A fan's steel rotor cup has to be fixed to its shaft. The piece between them is yours.

Take the cup's inner floor as zero, with up pointing out of the closed end. The cup is 1 mm thick and has a 5.5 mm hole. Above it, a plastic hub leaves an eye 9 mm across and 1.5 mm deep. The hardened shaft, 2.99 mm, ends 1.5 mm above zero and must be held without glue.

Below, a preload spring 4.1 mm across stands on a bearing whose face is at -7 mm. It needs a seat at -3 mm and pushes with 4.2 N; air thrust adds 0.9 N. A fixed collar of 10 mm bore surrounds this space. The rotor turns at 12,000 rpm and must run true. We make 200,000 a year.

I turn and ream this from brass C260, which is ductile enough to be riveted over without cracking.

The body is 8 mm across and 3 mm high. It gives the cup a flat shoulder to sit square on, gives the spring its seat, and clears the 10 mm collar by 1 mm all round. A neck goes through the cup and is staked into a lip 6.5 mm across and 0.5 mm high. That lip fits inside the hub's eye. Before staking, the neck is 0.06 mm under the cup's hole so that it drops in.

The bore is 2.96 mm, 0.03 mm tight on the shaft. It runs the full 4.5 mm, including neck and lip, to hold the rotor straight.

CAD program (CadQuery, mm):

```python
"""Bush. Z = 0 is the spring's seat, 3 mm below the cup's inner floor; up points out of the cup's closed end."""

import cadquery as cq

SHAFT_D = 3
SHAFT_PLAY = 0.01
SHAFT_TIGHT = 0.03
CHAMFER = 0.2
BUSH_D, BUSH_H, NECK_D, NECK_PLAY, LIP_D, LIP_H = 8, 3, 5.5, 0.06, 6.5, 0.5
CUP_T = 1
BUSH_BORE = SHAFT_D - SHAFT_PLAY - SHAFT_TIGHT
staked = True

neck_d, lip_d = (NECK_D, LIP_D) if staked else (NECK_D - NECK_PLAY,) * 2
lip_h = LIP_H * (LIP_D**2 - BUSH_BORE**2) / (lip_d**2 - BUSH_BORE**2)
bush = (
    cq.Workplane("XY")
    .circle(BUSH_D / 2)
    .extrude(BUSH_H)
    .faces(">Z")
    .workplane()
    .circle(neck_d / 2)
    .extrude(CUP_T)
    .faces(">Z")
    .workplane()
    .circle(lip_d / 2)
    .extrude(lip_h)
)
if not staked:
    bush = bush.faces(">Z").edges().chamfer(CHAMFER)
bush = bush.faces("<Z").edges().chamfer(CHAMFER)
bush = bush.faces(">Z").workplane().hole(BUSH_BORE)

result = bush
```
